Hull of a tracked trailer mover, used in rain; 1,000 a year. Millimetres from centre plane, mid-length and ground.

- Track frames bear on its sides, 116 apart. M5 screws at heights 29.2 and 114 enter loose steel bars, 10 × 4 × 376; the rear frames slide 5 lengthwise.
- A plate 92 × 100 × 8 lies at height 154, centred 113 ahead. Two M8 screws, 12 before and behind its centre, and four M4 at ±44, ±28 hold it. It brings 2,943 N down and 2,850 N lengthwise, 43 higher.
- End caps: M4 at ±52, heights 41 and 150.
- Battery tray, 106 × 3, underside at 79, slides in from the rear; M5 at 141. The battery reaches 131.
- Board carrier, 88 wide, on the floor: M4 at ±39.5, 41 and 141 ahead.
- Cable grommets for 12 mm holes: 202 each way, height 68.
- Tracks: from 67.5 outward, tops at 136.
- Length: up to 460.

Nearly every interface runs lengthwise, so one 6063 extrusion, 440 long, provides them; only holes and threads are machined.

- T-slots, 10.4 high with a 6 mm mouth, hold the 10 mm bars, and the flat flanks let the rear frames slide. The lower pair lies in rails below the floor, outside the dry room.
- Walls are 4 mm and the deck 5 mm. A spine under the deck, 16 wide and 21 deep with the deck, takes the M8 threads: 14 mm of thread and the drill's point end 18.5 mm down, so the holes stay blind. It ends at 133, above the battery.
- The load plate slides under two lips with 1 mm to spare, and the M4 screws pass down through them.
- Solid bosses in the corners take the cap screws.
- Ribs 3.5 mm apart guide the 3 mm tray.
- Hollow wings reach 91.5 from the centre and pass 8 mm above the tracks.

CAD program (build123d, mm):

```python
"""Body."""

import functools
import math
from build123d import *

axle_z = 68
wheelbase = 404
axle_y = wheelbase / 2
body_length, body_half, body_wall = 440, 58, 4
rail_z, belly_z, deck_z, top_z = 21, 36, 154, 170
deck_t = 5
channel_half, undercut_half, undercut_h = 39, 46.5, 9
wing_half, wing_under_z, wing_r, wing_crown_x = 91.5, 144, 66, 44
wing_wall = 3.2
flute_r, flute_depth, flutes, flute_first, flute_step = 4, 0.3, 7, 19, 3.8  # degrees from the crown
slot_zs = (29.2, 114)  # T-slots for the track frames
slot_mouth, slot_w, slot_depth, slot_lip, slot_boss_r = 6, 10.4, 5, 3, 12
slot_back_x = body_half - 2 * slot_lip - slot_depth
port_x, port_zs, port_boss_d, port_thread_l = 52, (41, 150), 12.6, 10  # solid bosses, tapped for the caps
cable_hole_d = 12
spine_w, spine_z = 16, 133  # a rib under the deck, tapped for the load plate's M8 screws and the battery tray
tower_y = -113
socket_screws, socket_thread_l = [(0, -12), (0, 12)], 14
deck_screw_x = 44
deck_screws = [(sx * deck_screw_x, tower_y + sy * 28) for sx in (-1, 1) for sy in (-1, 1)]
floor_z = belly_z + body_wall
board_y = -96
carrier_screws = [(sx * 39.5, y) for sx in (-1, 1) for y in (-45, 55)]
tray_t = 3
tray_z = 79
tray_screw_z = 141
tray_thread_l = 11
guide_rib, tray_play = (5, 3), 0.5
PITCH = {3: 0.5, 4: 0.7, 5: 0.8, 6: 1, 8: 1.25, 10: 1.5}
CLEARANCE = {3: 3.4, 4: 4.5, 5: 5.5, 6: 6.6, 8: 9, 10: 11}
SIDES = (-1, 1)


def tan(angle):
    return math.tan(math.radians(angle))


def corners(x, y):
    return [(sx * x, sy * y) for sx in SIDES for sy in SIDES]


def shape_of(points, plane=Plane.XY):
    """A face inside the points."""
    area = sum(a[0] * b[1] - a[1] * b[0] for a, b in zip(points, [*points[1:], points[0]]))
    with BuildSketch(plane) as sketch:
        Polygon(*(points if area > 0 else points[::-1]), align=None)
    return sketch.sketch


def drill_depth(d, depth):
    return depth + 2 * PITCH[d]


def tapped(d, depth):
    """A blind tapped hole below z = 0, with the tap drill's run-out and point."""
    core, end = (d - PITCH[d]) / 2, drill_depth(d, depth)
    with BuildPart() as hole:
        revolve(shape_of([(0, 0), (d / 2, 0), (d / 2, -depth), (core, -depth), (core, -end), (0, -end - core / tan(59))], Plane.XZ), Axis.Z)
    return hole.part


def facing(point, way):
    return Plane(origin=point, z_dir=way).location


@functools.cache
def body_section():
    """The extrusion, x across and y up: box, deck channel with undercut lips, hollow ribbed wings, T-slots, spine and screw bosses."""
    crown = (wing_crown_x, top_z - wing_r)
    inside = body_half - body_wall
    low = (Align.MIN, Align.MIN)
    with BuildSketch() as wing:
        with Locations(crown):
            Circle(wing_r)
        with Locations((wing_crown_x, wing_under_z)):
            Rectangle(wing_half - wing_crown_x, top_z, align=low, mode=Mode.INTERSECT)
        with Locations(crown), PolarLocations(wing_r + flute_r - flute_depth, flutes, 90 - flute_first, -flute_step * (flutes - 1), endpoint=True):
            Circle(flute_r, mode=Mode.SUBTRACT)
    with BuildSketch() as void:
        with Locations((undercut_half + wing_wall, deck_z + 1), (body_half, wing_under_z + wing_wall)):
            Rectangle(wing_half, top_z, align=low)
        with Locations(crown):
            Circle(wing_r - wing_wall - flute_depth, mode=Mode.INTERSECT)
        fillet(void.vertices(), 1.5)
    with BuildSketch() as room:
        with Locations((0, floor_z)):
            Rectangle(inside, deck_z - deck_t - floor_z, align=low)
        with Locations(*[(port_x, z) for z in port_zs]):
            Circle(port_boss_d / 2, mode=Mode.SUBTRACT)
        with Locations((0, deck_z)):
            RectangleRounded(spine_w, 2 * (deck_z - spine_z), 3, mode=Mode.SUBTRACT)
        with Locations((body_half, slot_zs[1])):
            Circle(slot_boss_r, mode=Mode.SUBTRACT)
        with Locations((inside, tray_z - guide_rib[1] / 2), (inside, tray_z + tray_t + tray_play + guide_rib[1] / 2)):  # the battery tray slides between them
            RectangleRounded(2 * guide_rib[0], guide_rib[1], 1, mode=Mode.SUBTRACT)
    with BuildSketch() as section:
        add(shape_of([(0, belly_z), (slot_back_x, belly_z), (slot_back_x, rail_z), (body_half, rail_z), (body_half, deck_z), (undercut_half, deck_z + undercut_h),
                      (wing_crown_x, top_z), (channel_half, top_z), (channel_half, deck_z), (0, deck_z)]))
        add(wing.sketch)
        with Locations((0, deck_z)):
            Rectangle(undercut_half, undercut_h, align=low, mode=Mode.SUBTRACT)
        add([void.sketch, room.sketch], mode=Mode.SUBTRACT)
        for z in slot_zs:
            with Locations((body_half - slot_lip - slot_depth / 2, z)):
                Rectangle(slot_depth, slot_w, mode=Mode.SUBTRACT)
            with Locations((body_half, z)):
                Rectangle(2 * slot_lip + 1, slot_mouth, mode=Mode.SUBTRACT)
        edges_in_reach = [(slot_back_x, rail_z), (body_half, rail_z), (channel_half, top_z), (wing_half, wing_under_z), (body_half, wing_under_z), (slot_back_x, belly_z)]
        fillet([v for v in section.vertices() if any(math.dist((v.X, v.Y), p) < 0.01 for p in edges_in_reach)], 1.2)
        mirror(about=Plane.YZ)
    return section.sketch


with BuildPart() as body:
    extrude(Plane.XZ * body_section(), body_length / 2, both=True)
    with Locations(*[facing((x, y, axle_z), (x, 0, 0)) for x, y in corners(body_half, axle_y)]):
        Hole(cable_hole_d / 2, body_wall)
    with Locations(*[facing((x, y, z), (0, y, 0)) for x, y in corners(port_x, body_length / 2) for z in port_zs]):
        add(tapped(4, port_thread_l), mode=Mode.SUBTRACT)
    with Locations(*[(x, y, top_z) for x, y in deck_screws]):
        Hole(2, top_z - deck_z - 1)
    with Locations(*[(x, tower_y + y, deck_z) for x, y in socket_screws]):
        add(tapped(8, socket_thread_l), mode=Mode.SUBTRACT)
    with Locations(facing((0, body_length / 2, tray_screw_z), (0, 1, 0))):
        add(tapped(5, tray_thread_l), mode=Mode.SUBTRACT)
    with Locations(*[(x, board_y + y, belly_z) for x, y in carrier_screws]):
        Hole(CLEARANCE[4] / 2, body_wall)

result = body.part
```
